Where a moving loop of cables begins and ends, the cables must be held so that no pull reaches the plugs. Datum: the middle of the bundle, on the flat surface it lies on.

- Seven leads in three stacks side by side. Diameters from the bottom: 12 and 6 mm at x = -8; 8 and 8 at x = 2; 8, 6 and 4 at x = 10.
- M4 threads in the surface at x = ±20, at least 8 mm deep.
- A cross member passes overhead as the suspension moves, so nothing may stand higher than 25 mm, screw heads included.
- The sheaths must not be cut or crushed.
- Light oil and dust, indoors.
- Four a cart, 24 carts a year: 96 pieces.

The stacks are 18, 16 and 18 mm high, so a flat bar across them would leave the middle one loose. This clamp is a small bridge with a stepped roof: each step is 0.4 mm lower than its stack. When the feet meet the surface, every stack whose leads lie straight above one another is squeezed by the same small amount, and tightening the screws further can't crush it.

An opening as wide as the thickest lead all the way up wouldn't keep the thinner leads in line. The upper 6 mm lead could roll 3 mm off the crown of the 12 mm one, which would lower that stack to 17.5 mm under a roof at 17.6 mm; the 6 and 4 mm leads of the third stack could zigzag down to 16.9 mm, 0.7 mm short of their roof, and a pull would then reach the plugs. So the opening narrows about the middles of these two stacks: to 6 mm at x = -8 from 12 mm above the surface upwards, and to 4 mm at x = 10 from 14 mm upwards. The 6 mm lead of the third stack can still shift by 1 mm, which lowers that stack by 0.2 mm and leaves it squeezed by the other 0.2 mm.

Both top leads must lie in their slots before the screws are tightened: one caught beside its slot holds the feet off the surface, and the screws would crush it.

The three steps join into one opening, 28 mm wide at the surface. The block is 52 x 12 mm and 21 mm high, which leaves 3.4 mm of roof over the tallest stacks. Each foot is 12 mm wide, with a countersunk M4 hole at its top, so the heads stay within the 21 mm.

Printed PA12 suits 96 a year and a roof made for these very leads: if a cable changes, only the file does. It is also softer on sheaths than metal edges.

CAD program (FreeCAD, mm):

```python
"""Lead clamp."""

import FreeCAD as App
import Part
from FreeCAD import Vector

GUIDE_H = 21
LANES, LOOM_W = ((6, (12, 6)), (16, (8, 8)), (24, (8, 6, 4))), 28
CLAMP = (52, 12)
CLAMP_PITCH = 40
CLAMP_BITE = 0.4
CLEARANCE = {3: 3.4, 4: 4.5, 5: 5.5, 6: 6.6, 8: 9, 10: 11, 12: 13.5}
SUNK_HEAD = 2.24
SIDES = (-1, 1)


def sunk(m, depth):
    head, d = SUNK_HEAD * m, CLEARANCE[m]
    sink = (head - d) / 2
    cone = Part.makeCone(d / 2, head / 2, sink, Vector(0, 0, -sink))
    shank = Part.makeCylinder(d / 2, depth - sink, Vector(0, 0, -depth))
    return cone.fuse(shank)


def pair(pitch, z=0):
    return [Vector(a * pitch / 2, 0, z) for a in SIDES]


def slot(x, width, height):
    """A slot right through the clamp, open at the bottom."""
    return Part.makeBox(width, 2 * CLAMP[1], height, Vector(x - width / 2, -CLAMP[1], 0))


clamp = Part.makeBox(CLAMP[0], CLAMP[1], GUIDE_H, Vector(-CLAMP[0] / 2, -CLAMP[1] / 2, 0))
clamp = clamp.makeFillet(2, [e for e in clamp.Edges if abs(e.BoundBox.ZLength - GUIDE_H) < 0.01])

for middle, leads in LANES:
    x = middle - LOOM_W / 2
    clamp = clamp.cut(slot(x, leads[0], sum(leads[:-1])))
    clamp = clamp.cut(slot(x, leads[-1], sum(leads) - CLAMP_BITE))  # keeps the top lead from rolling aside

screw = sunk(4, GUIDE_H)
for place in pair(CLAMP_PITCH, GUIDE_H):
    clamp = clamp.cut(screw.translated(place))

result = clamp.removeSplitter()
Part.show(result)
```
